Above a microscope's lamp, a glass lens lies loose in a round housing. This part keeps it there, also when the instrument is tipped over, and comes off by hand for cleaning. Heights are in mm above the housing's shoulder.
- Housing: shoulder 47.5 across; above it an external thread M45 × 1 from 1.5 to 4.5, where the housing ends.
- Lens: 40 across, 23 g, its cylindrical edge from 1.0 to 5.6. The upper face is a sphere of radius 44.1 with its crown at 10.0.
- The middle 36 mm of the lens must stay clear for light.
- A screw head under the lowered condenser comes down to 10.6, at 24.5 from the axis.
- The glass must not be squeezed, cold or heated by the 20 W lamp.
- Stray reflections are unwanted. Wiped with 70% ethanol.
- 2,000 a year.

Tightening must end on metal, not on glass. The ring's lower face therefore stops on the housing's shoulder. At that point the lip's underside, at 6.5 mm, is 0.39 mm above the lens. A stock lens can be 0.2 mm thicker than its nominal size, and the turned heights of seat and lip can each be 0.05 mm out. That leaves 0.09 mm at worst, which keeps the lens in place without loading it. With the lip 0.3 mm lower, the ring could meet the glass 0.2 mm before it meets the shoulder.

The lip leaves a 36.2 mm opening, so it covers only the outer 2 mm of the glass. Above the lip the opening flares to 43 mm and lets oblique light out. The ring ends level with the lens's crown, 10 mm up, and passes 0.6 mm under the condenser's screw.

Outside it is 50 mm across. That leaves 2.5 mm of wall round the M45 thread and overhangs the shoulder slightly, so fingers can find it.

All its faces are round about one axis, so it is turned, from 6061 tube. Black anodising dulls reflections beside the beam and withstands the wiping.

The part in OpenSCAD (millimetres):

```openscad
// Collector ring. Heights here count from the table under the microscope;
// the housing's shoulder, where the ring's lower face stops, is at z = 86.5.

$fn = 96;

z = 86.5;
top = 96.5;
edge = 0.3;

// [diameter, height] up the outside, then down the bore
outside = [
    [50 - 2 * edge, z],
    [50, z + edge],
    [50, 95.5],
    [48, top]
];
bore = [
    [43, top],
    [36.2, 93.5],
    [36.2, 93],  // the lip's underside, 0.39 above the lens
    [44, 93],
    [44, 91.2],
    [45, 91.2],
    [45, z + edge],
    [45 + 2 * edge, z]
];

points = [for (p = concat(outside, bore)) [p[0] / 2, p[1]]];

rotate_extrude()
    polygon(points);
```
